The front cover of a robot's cabin frames two doors and faces two storage bins. Heights are from the floor, y from the middle, "ahead" from the frame's front face.

- Frame: M4 threads at y ±151.5, heights 430 and 850.
- Doors: 310 wide, at 392 to 660 and 684 to 900. Their 10 mm shafts stand 25 ahead at y 136 and come in from below and above. Cross pins are driven from behind at 422, 630, 714 and 870.
- Latch bolts, 6 mm thick, come in from below and above, 12 ahead at y -100.
- Bins behind: rims 283 wide, at 394 to 656 and 679 to 906.5.
- Between the doors: a light lens 20 high at 672, with screws at y ±112. In the middle it swells to an oval 80 wide and 50 high, round which both doors are notched. Behind it sit two lights at y ±68 and a code reader at y 0. Their plugs pass through the wall at 672 and 667 and need 14 x 9.
- Shelf: a tongue 19 wide comes forward through the wall at y 136. With the bush that holds both shafts' inner ends it takes up 667 to 679, and it is in place before this cover goes on.
- Camera window: 112 wide, from 882 up, with screws at y ±47, height 892. The upper door is notched round it.
- Outside, it meets a pan at 356, a cap at 908 and side covers in line with the frame's front face. It continues a round foot of 235 radius at 368 that becomes a rounded square, 372 wide, at 672.

2,000 a year.

One moulding should keep the gaps to doors, lens and bins even, so the frame wall and the curved outer skin are a single PC-ABS part, 3 mm thick.

The doors sit in a recess with 1.5 mm of gap all round at its back, and more toward the outside. Its sides open forward by 0.7 degrees, the way the mould pulls. The wall at its back has a mouth for each bay, 272 mm wide and 10 mm inside the door's upper and lower edges, so a closed door overlaps it. On the rear face, low lips 120 mm long locate each bin from inside its rim.

Screw holes, plug windows and the 6 mm ways for the cross pins all run fore and aft, so the mould forms them. The ways for shafts and bolts run up and down, across the pull. They are drilled afterwards in a jig, 12 and 8 mm wide, which saves slides in the mould.

The model, in CadQuery:

```python
"""Front surround, where it stands on the robot: z = 0 is the floor, x points to the rear, and the frame's front face is at x = -151."""

import math
import cadquery as cq

BOTH = (-1, 1)  # along y: the robot's left, then its right; along x: front, then rear
WALL = 3
DRAFT, SEAM = 0.7, 0.3
CLEAR = {3: 3.4, 4: 4.5, 5: 5.5, 6: 6.6, 8: 9}
PAN_Z1 = 356
FRONT_X, REAR_X, HALF_W, CORNER_R, END_BOW, SIDE_BOW = -197, 223, 186, 55, 5, 7
FOOT_R, FOOT_Z, FOOT_FLARE = 235, 368, 0.5
FOOT_ANGLES = (0, 33, 42, 51, 90)
SHELL_Z0 = PAN_Z1 + SEAM
STRIP_Z = 672
STRIP_H = 20
JAMB_X = -154
FRONT_SEAM_X = JAMB_X + WALL
CAP_Z0 = 908
OVAL_B = 20
OVAL_RIM = 5
POD_W, POD_Z0 = 112, 882  # camera window under the cap's brow
POD_SCREWS = [(s * 47, 892) for s in BOTH]  # y, z
BAR_SCREW_Y = 112
FRONT_LIGHT_Y = 68
PLUG_WINDOW = (14, 9)
DOOR_W, DOOR_GAP = 310, 1.5
DOORS = {"lower": (392, 660), "upper": (684, 900)}
HINGE_X = -176
HINGE_Y = 136
INNER_X = -159.8
MOUTH_W, MOUTH_INSET = 272, 10
ARM_INSET = 30
SHAFT_D = 10
LINERS = {"lower": (394, 656), "upper": (679, 906.5)}
LATCH_X = INNER_X - 3.2
LATCH_Y = -100
BOLT_D = 6
UPRIGHT_Y = 151.5
FACE_SCREW_ZS = (430, 850)


def facing(at, way):
    """A sketch plane that looks along x (way = 1) or against it (way = -1), with z up."""
    return cq.Plane(origin=at, xDir=(0, way, 0), normal=(way, 0, 0))


def tapered(plane, w, h, r, length, draft=DRAFT):
    """A block with rounded corners that grows by its draft along the plane's normal."""
    more = length * math.tan(math.radians(draft))
    start = cq.Sketch().rect(w, h)
    end = cq.Sketch().rect(w + 2 * more, h + 2 * more)
    if r:
        start = start.vertices().fillet(r)
        end = end.vertices().fillet(r + more)
    return cq.Workplane(plane).placeSketch(start, end.moved(cq.Location(cq.Vector(0, 0, length)))).loft(ruled=True)


def polar(r, angle, x=0.0, y=0.0):
    return x + r * math.cos(math.radians(angle)), y + r * math.sin(math.radians(angle))


def all_round(quarter):
    half = quarter + [(-x, y) for x, y in quarter[-2:0:-1]]
    return half + [(-x, -y) for x, y in half]


def square_plan(inset, rear=0):
    """Ends and middles of the eight tangent arcs round the cabin."""
    x0, x1, half, r = FRONT_X + inset, REAR_X - inset - rear, HALF_W - inset, max(CORNER_R - inset, 30)
    cx, cy = (x1 - x0) / 2 - r - END_BOW, half - r - SIDE_BOW
    first, last = 2 * math.degrees(math.atan(END_BOW / cy)), 90 - 2 * math.degrees(math.atan(SIDE_BOW / cx))
    quarter = [((x1 - x0) / 2, 0), *(polar(r, a, cx, cy) for a in (first, (first + last) / 2, last)), (0, half)]
    return [(x + (x0 + x1) / 2, y) for x, y in all_round(quarter)]


def round_plan(r):
    return all_round([polar(r, a) for a in FOOT_ANGLES])


def ring(plan, z):
    p = [cq.Vector(x, y, z) for x, y in plan]
    return cq.Wire.assembleEdges([cq.Edge.makeThreePointArc(p[k - 1], p[k], p[k + 1]) for k in range(0, 16, 2)])


def skin(inset):
    """Flared round foot, flowing into a rounded square at the light strip, straight above it."""
    top, foot = square_plan(inset), round_plan(FOOT_R - inset)
    waist = [((3 * x + u) / 4, (3 * y + v) / 4) for (x, y), (u, v) in zip(square_plan(inset, rear=-5), foot)]
    flare = cq.Solid.makeLoft([ring(round_plan(FOOT_R - inset + 50 * FOOT_FLARE), FOOT_Z - 50), ring(foot, FOOT_Z)])
    flow = cq.Solid.makeLoft([ring(foot, FOOT_Z), ring(waist, (FOOT_Z + STRIP_Z) / 2), ring(top, STRIP_Z)])
    straight = cq.Solid.extrudeLinear(ring(top, STRIP_Z), [], cq.Vector(0, 0, 350))
    return cq.Workplane(obj=flare).union(cq.Workplane(obj=flow)).union(cq.Workplane(obj=straight))


def round_cut(points, d):
    """Round cutters through the jamb wall, at points (y, z)."""
    return cq.Workplane("YZ", origin=(JAMB_X, 0, 0)).pushPoints(points).circle(d / 2).extrude(WALL + 1)


def window_cut(points, w, h, r):
    """Cutters with rounded corners through the jamb wall, at points (y, z)."""
    return (
        cq.Workplane("YZ", origin=(JAMB_X, 0, 0))
        .pushPoints(points)
        .rect(w, h)
        .extrude(WALL + 1)
        .edges("|X")
        .fillet(r)
    )


def door_cut(which, width, inset, r):
    """A door's opening in the jamb wall, notched round the oval and the camera window."""
    z0, z1 = DOORS[which]
    oval_z = STRIP_Z + (28 if which == "lower" else -28)
    return (
        window_cut([(0, (z0 + z1) / 2)], width, z1 - z0 - 2 * inset, r)
        .cut(round_cut([(0, oval_z)], 2 * (28 + OVAL_B + OVAL_RIM + 3 + inset)))
        .cut(window_cut([(0, POD_Z0 + 28)], POD_W + 5 + 2 * inset, 60 + 2 * inset, 8 + inset))
    )


def door_recess(grow):
    z0, z1 = DOORS["lower"][0], DOORS["upper"][1]
    more = 2 * (DOOR_GAP + grow)
    doors = tapered(facing((JAMB_X + grow, 0, (z0 + z1) / 2), -1), DOOR_W + more, z1 - z0 + more, 5 + grow, 130)
    strip = tapered(facing((JAMB_X + grow, 0, STRIP_Z), -1), 500, STRIP_H + 2 * (SEAM + grow), 0, 130)
    return doors.union(strip)


SURROUND_GATE = (FRONT_SEAM_X, 30, STRIP_Z - 4)


def pod_notch():
    return tapered(facing((JAMB_X, 0, CAP_Z0), -1), POD_W + 2, 30, 0, 70)


def arm_heights(which):
    z0, z1 = DOORS[which]
    return z0 + ARM_INSET, z1 - ARM_INSET


def surround_moulding():
    front = cq.Workplane(origin=(-300, -500, SHELL_Z0)).box(
        FRONT_SEAM_X + 300, 1000, CAP_Z0 - SHELL_Z0, centered=False
    )
    body = (
        skin(0)
        .intersect(front)
        .cut(door_recess(0))
        .cut(skin(WALL).cut(door_recess(WALL + 0.01)))
        .cut(pod_notch())
    )

    # openings in the jamb wall
    for which in DOORS:
        body = body.cut(door_cut(which, MOUTH_W, MOUTH_INSET, 14))
    screws = [(s * UPRIGHT_Y, z) for s in BOTH for z in FACE_SCREW_ZS] + [(s * BAR_SCREW_Y, STRIP_Z) for s in BOTH] + POD_SCREWS
    plugs = [(s * FRONT_LIGHT_Y, STRIP_Z) for s in BOTH] + [(0, STRIP_Z - 5)]
    body = (
        body.cut(round_cut(screws, CLEAR[4]))
        .cut(window_cut(plugs, *PLUG_WINDOW, 2))
        .cut(window_cut([(HINGE_Y, STRIP_Z)], 22, 15, 0.5))
        .cut(round_cut([(HINGE_Y, z) for which in DOORS for z in arm_heights(which)], 6))
    )

    for z0, z1 in LINERS.values():  # lips that locate the liners
        for s in BOTH:
            body = body.union(tapered(facing((FRONT_SEAM_X, s * (MOUTH_W / 2 + 1.5), (z0 + z1) / 2), 1), 2, 120, 0, 5, -3))

    # the sprue is cut from this stub
    stub = cq.Solid.makeCone(
        2.2, 2.2 - 3 * math.tan(math.radians(1)), 3, cq.Vector(*SURROUND_GATE), cq.Vector(1, 0, 0)
    )
    return body.union(cq.Workplane(obj=stub))


SILL_HOLES = [(HINGE_X, HINGE_Y, SHAFT_D + 2), (LATCH_X, LATCH_Y, BOLT_D + 2)]  # through sill and lintel

result = surround_moulding()
for x, y, d in SILL_HOLES:
    for z in (DOORS["lower"][0] - 7, DOORS["upper"][1]):
        result = result.cut(cq.Workplane(origin=(x, y, z)).circle(d / 2).extrude(7))
```
